Two circular sockets are screwed to a servo motor's aluminium frame. Each needs a seal under its flange against coolant and oil spray (IP65).

- Socket flange: 38 mm square, flat underneath, with four M3 screws on a 30 mm square. The screws' holes open into the motor; a sealing patch on each screw's thread, not the gasket, keeps spray out there.
- The socket's body behind the flange is 24 mm across and passes a 26 mm hole in the frame.
- The frame's seat is at least 39 mm each way, and flat but for edges rounded by up to 0.6 mm.
- With the screws tight, the flange should stand 0.85 mm off the seat.
- Air up to 40 °C; the frame gets warmer than that.
- Quantity: 20,000 a year, two for each motor.

Both faces are flat, so a flat gasket does, cut from sheet on a steel-rule die. Nitrile rubber stands oil and coolant.

Sheet of 1 mm pressed to 0.85 mm is squeezed by 15%.

The outside is 39 mm square with 3 mm corners, 0.5 mm over the flange on each side. The 26 mm opening matches the hole in the frame and leaves 1 mm round the socket's body, so the rubber isn't caught when the socket goes in. Holes of 3.2 mm pass the M3 screws. Round the opening at least 6 mm of rubber lies under the flange, and 6.6 mm remains towards each screw hole.

CAD program (CadQuery, mm):

```python
"""Socket gasket."""

import cadquery as cq

GASKET_T = 1
SOCKET_FLANGE = 38
SOCKET_PITCH = 30
SOCKET_HOLE = 26
SOCKET_SCREWS = [(x * SOCKET_PITCH / 2, y * SOCKET_PITCH / 2) for x, y in ((1, -1), (1, 1), (-1, 1), (-1, -1))]

gasket = (
    cq.Workplane("XY")
    .rect(SOCKET_FLANGE + 1, SOCKET_FLANGE + 1)
    .extrude(GASKET_T)
    .edges("|Z")
    .fillet(3)
    .faces(">Z")
    .workplane(origin=(0, 0, GASKET_T))
    .hole(SOCKET_HOLE)
    .pushPoints(SOCKET_SCREWS)
    .hole(2 * 1.6)
)

result = gasket
```
